- A service cover on the side of a robot's shoulder. A mechanic takes it off to reach the joint's drive board, 53 mm across, and its brake.
- It closes a bore of 64 mm in a plate 10 mm thick. A recess round the bore, 80.4 mm across and 2.5 mm deep, opens outward.
- In the recess: three M3 threads on a 72 mm circle, 120 degrees apart. They are 5.5 mm long and open into the joint.
- Inside, the board's sockets lie within 22 mm of the axis. They end 3.9 mm behind the plate's outer face.
- Rain and spray from outside; no pressure.
- The arm swings past close by, so nothing may stand out.
- One per robot, 60 a year.

An O-ring seals on the bore rather than under the flange, so its squeeze doesn't depend on three small screws. Their threads open into the joint, though, past the O-ring. So the screws go in with medium thread locker, which seals the threads too, and get fresh locker each time the cover has been off. The groove's floor is 61.7 mm across. In the 64 mm bore that leaves 1.15 mm for a 1.5 mm cord, a squeeze of 23%.

The flange is 80 mm across and 2.5 mm thick and fills the recess flush. Its M3 screws are countersunk, which still leaves 0.8 mm under the cone.

With its screw holes alone, the cover can't be got off without damage: the gap round its rim is only 0.2 mm, the O-ring grips it, and no tool finds a hold. So three M3 threads go through the flange, on the 72 mm circle midway between the screw holes. The cover's own M3 x 8 screws, turned into these, bear on the recess's floor and push it out by 3.6 mm, which frees the O-ring from the bore. Otherwise these threads stay empty. They end outside the O-ring, so they let no water in.

The spigot is 63.9 mm across and reaches 5 mm in, just past the groove, with a chamfer to start it. Inside, it is hollowed to 58.5 mm, and the middle is thinned to 1.5 mm. That saves weight and leaves 2.4 mm to the board's sockets. Every face but the screw holes is round, so it is turned from a sawn slug of 6061-T6.

The model, in CadQuery:

```python
"""Shoulder cap. z = 0 is the flange's inner face, on the recess's floor; +z points into the joint, and the plate's outer face is at z = -2.5."""

import cadquery as cq

CLEAR = {3: 3.4, 4: 4.5, 5: 5.5, 6: 6.6, 8: 9}
SINK = 2.24  # ISO 10642 head, in screw diameters
EASY = 0.1  # play of spigots that are milled, or over 60 across, taken off their diameter
LEAD = 0.5  # lead-in chamfer

# for the shoulder's drive and brake; screws as radius, start angle, sweep, count
SERVICE_CAP, SERVICE_BORE, SERVICE_SCREWS = (80, 2.5), 64, (72 / 2, 30, 360, 3)

SERVICE_RING_AT = 2.5
SERVICE_JACKS = (72 / 2, 90, 360, 3)  # M3 threads midway between the screws, which push the cover off when turned into them

(flange, thick), spigot, groove, hollow = SERVICE_CAP, SERVICE_BORE - EASY, SERVICE_BORE - 2.3, SERVICE_BORE - 5.5
low, high = SERVICE_RING_AT - 2.1 / 2, SERVICE_RING_AT + 2.1 / 2

lid = (
    cq.Workplane("XZ")
    .polyline([
        (0, -thick),
        (flange / 2, -thick),
        (flange / 2, 0),
        (spigot / 2, 0),
        (spigot / 2, low),
        (groove / 2, low),
        (groove / 2, high),
        (spigot / 2, high),
        (spigot / 2, 5 - LEAD),
        (spigot / 2 - LEAD, 5),
        (hollow / 2, 5),
        (hollow / 2, 1.5 - thick),
        (0, 1.5 - thick),
    ])
    .close()
    .revolve(360, (0, 0, 0), (0, 1, 0))
)

# The plate's outer face, with y kept upward
outside = cq.Plane(origin=(0, 0, -thick), xDir=(-1, 0, 0), normal=(0, 0, -1))

lid = (
    lid.copyWorkplane(cq.Workplane(outside))
    .polarArray(*SERVICE_SCREWS)
    .cskHole(CLEAR[3], SINK * 3, 90)
)
lid = (
    lid.copyWorkplane(cq.Workplane(outside))
    .polarArray(*SERVICE_JACKS)
    .hole(3)
)

result = lid
```
